- Gives a light mopping robot its grip on hard floors, dry or damp.
- Datum: the wheel's centre.
- Hub: rim 25 mm across and 8 mm wide. A central ridge rises to 26.4 mm, with sloping sides about 2 mm apart at half height, and has six round notches of 1.9 mm on a 27 mm circle.
- The axle sits 15 mm above the floor.
- The wheel runs in a slot 9.4 mm wide.
- In normal running it carries 2.4 N and must pull 0.83 N on damp tile without slipping.
- A hand on the robot, right over this wheel, adds up to 100 N for a moment. With this wheel held, the torque is 0.12 N m.
- It goes on by hand, without glue.
- Two on each robot make 400,000 a year.

Pulling 0.83 N under 2.4 N needs a friction of 0.35 on damp tile. That calls for a soft compound, so I mould the tyre in natural rubber of 40 Shore A. Grip on wet glazed tile still has to be tested.

It is 30 mm across and 8 mm wide, which leaves 0.7 mm on each side in the slot. The bore is 24.6 mm, so on a 25 mm rim it is stretched by 1.6% and stays on by itself. A groove inside fits the hub's ridge against side pull. Six keys, 1.8 mm across, bridge the groove and drop into the ridge's notches, so that torque doesn't rely on the stretch alone.

Across the tread run 24 round grooves, 0.5 mm deep, to let water out and give edges. Over the ridge 1.3 mm of rubber is left beneath them. The outer edges are rounded by 1 mm. The rubber is soft enough to be stripped off the core's ridge, so the mould needs no moving pieces.

CAD program (FreeCAD, mm):

```python
"""Tyre."""

import math

import FreeCAD as App
import Part
from FreeCAD import Vector

WHEEL_D = 30
WHEEL_WIDTH = 8
RIM_D = 25
RIDGE_D = 26.4
RIDGE_WIDTH = 2
TYRE_STRETCH = 0.4
TYRE_KEYS, TYRE_KEY_D = 6, 2
TREAD_GROOVES, TREAD_GROOVE_D = 24, 1
SHOULDER_R = 1


def polar(shape, count, start_angle):
    """Copies of a shape, evenly spaced around the Z axis."""
    return [shape.rotated(Vector(0, 0, 0), Vector(0, 0, 1), start_angle + i * 360 / count) for i in range(count)]


half, ridge, seat_r = WHEEL_WIDTH / 2, RIDGE_WIDTH / 2, (RIM_D - TYRE_STRETCH) / 2
wheel_r = WHEEL_D / 2
arc_r, arc_z = wheel_r - SHOULDER_R, half - SHOULDER_R  # centre of the shoulder arcs
mid = SHOULDER_R * math.sqrt(0.5)

inside = Part.makePolygon([
    Vector(arc_r, 0, half),
    Vector(seat_r, 0, half),
    Vector(seat_r, 0, ridge + 0.4),
    Vector(RIDGE_D / 2, 0, ridge - 0.3),
    Vector(RIDGE_D / 2, 0, 0.3 - ridge),
    Vector(seat_r, 0, -ridge - 0.4),
    Vector(seat_r, 0, -half),
    Vector(arc_r, 0, -half),
])
lower = Part.Arc(Vector(arc_r, 0, -half), Vector(arc_r + mid, 0, -arc_z - mid), Vector(wheel_r, 0, -arc_z))
tread = Part.LineSegment(Vector(wheel_r, 0, -arc_z), Vector(wheel_r, 0, arc_z))
upper = Part.Arc(Vector(wheel_r, 0, arc_z), Vector(arc_r + mid, 0, arc_z + mid), Vector(arc_r, 0, half))
section = Part.Face(Part.Wire(inside.Edges + [lower.toShape(), tread.toShape(), upper.toShape()]))
tyre = section.revolve(Vector(0, 0, 0), Vector(0, 0, 1), 360)

# keys across the groove
key = Part.makeCylinder(TYRE_KEY_D / 2 - 0.1, RIDGE_WIDTH + 1,
                        Vector((RIM_D + TYRE_KEY_D) / 2, 0, -(RIDGE_WIDTH + 1) / 2))
tyre = tyre.fuse(polar(key, TYRE_KEYS, 180 / TYRE_KEYS)).removeSplitter()

groove = Part.makeCylinder(TREAD_GROOVE_D / 2, WHEEL_WIDTH, Vector(wheel_r, 0, -half))
tyre = tyre.cut(polar(groove, TREAD_GROOVES, 180 / TREAD_GROOVES)).removeSplitter()

result = tyre
Part.show(result)
```
